Design the piece that closes the unpressurised end of a robot's balancing cylinder and ties it to an eye on the rear pivot. From the pivot's axis, the eye's face is at 95 mm, with an M24 thread 39 mm deep; the barrel begins at 127 mm, 90 mm across, with an M76 x 2 thread inside; the piston comes as close as 155 mm. The barrel pulls with 44 to 70 kN. At assembly the cylinder must be turned on the eye until its accumulators stand upright, then locked. Air behind the piston has to breathe in and out through a small M5 filter. 300 a year.

Every main feature is round and on one axis, so the base is turned from C45 and threaded at both ends.

- **Barrel end:** the M76 x 2 thread ends at 151 mm, 4 mm short of the piston. A 14 mm collar seats against the barrel's rim.
- **Eye end:** the M24 stud is 52 mm long. 34 mm go into the eye, and the other 18 leave room for a thin lock nut, so the cylinder can be clocked before it is tightened.
- **Relief:** at the collar the stud is relieved to 19.6 mm with 2 mm corner radii. 70 kN there is 232 MPa. That is a thin margin for C45 under a fluctuating load, and needs a fatigue test.
- **Spanner:** two flats, 80 mm apart, on the collar.
- **Air:** a 4.2 mm vent runs through at 30 mm radius, clear of the nut, tapped M5 for the filter.

The model, in CadQuery:

```python
"""Cylinder base."""

import cadquery as cq

TAP_DRILL = {5: 4.2}
EYE_NECK = 95
STUD = 24
STUD_L = 34
BASE_SHOULDER = 113
VENT_R = 30
BARREL_D = 90
BARREL_SPAN = (127, 585)
BARREL_THREAD = (76, 2)
PLUG_L = 24
COLLAR_FLATS = (80, 11)
RELIEF = (19.6, 6, 2)

PLUG_R, PLUG_END, BASE_STUD_L = BARREL_THREAD[0] / 2, BARREL_SPAN[0] + PLUG_L, BASE_SHOULDER - EYE_NECK + STUD_L
STUD_R, STUD_TIP = STUD / 2, BASE_SHOULDER - BASE_STUD_L
RELIEF_R, RELIEF_END, RELIEF_FILLET = RELIEF[0] / 2, BASE_SHOULDER - RELIEF[1], RELIEF[2]

# half section of (radius, z) points; the corners in the thread's relief are rounded
base = (
    cq.Workplane("XZ")
    .moveTo(0, STUD_TIP)
    .lineTo(STUD_R - 2, STUD_TIP)
    .lineTo(STUD_R, STUD_TIP + 2)
    .lineTo(STUD_R, RELIEF_END)
    .lineTo(RELIEF_R + RELIEF_FILLET, RELIEF_END)
    .tangentArcPoint((RELIEF_R, RELIEF_END + RELIEF_FILLET), relative=False)
    .lineTo(RELIEF_R, BASE_SHOULDER - RELIEF_FILLET)
    .tangentArcPoint((RELIEF_R + RELIEF_FILLET, BASE_SHOULDER), relative=False)
    .lineTo(BARREL_D / 2 - 2, BASE_SHOULDER)
    .lineTo(BARREL_D / 2, BASE_SHOULDER + 2)
    .lineTo(BARREL_D / 2, BARREL_SPAN[0])
    .lineTo(PLUG_R - 1.6, BARREL_SPAN[0])
    .lineTo(PLUG_R - 1.6, BARREL_SPAN[0] + 5)
    .lineTo(PLUG_R, BARREL_SPAN[0] + 5)
    .lineTo(PLUG_R, PLUG_END - 1.5)
    .lineTo(PLUG_R - 1.5, PLUG_END)
    .lineTo(0, PLUG_END)
    .close()
    .revolve(360, (0, 0, 0), (0, 1, 0))
)

# vent, with the breather thread at its mouth
VENT_FACE = cq.Plane(origin=(0, VENT_R, BASE_SHOULDER), xDir=(1, 0, 0), normal=(0, 0, -1))
base = (
    base.copyWorkplane(cq.Workplane(VENT_FACE))
    .pushPoints([(0, 0)])
    .cboreHole(TAP_DRILL[5], 5, 7)
)

# spanner flats
flats = (
    cq.Workplane("XY", origin=(0, 0, BASE_SHOULDER))
    .pushPoints([(side * (COLLAR_FLATS[0] / 2 + 12), 0) for side in (-1, 1)])
    .rect(24, 70)
    .extrude(COLLAR_FLATS[1])
)

result = base.cut(flats)
```
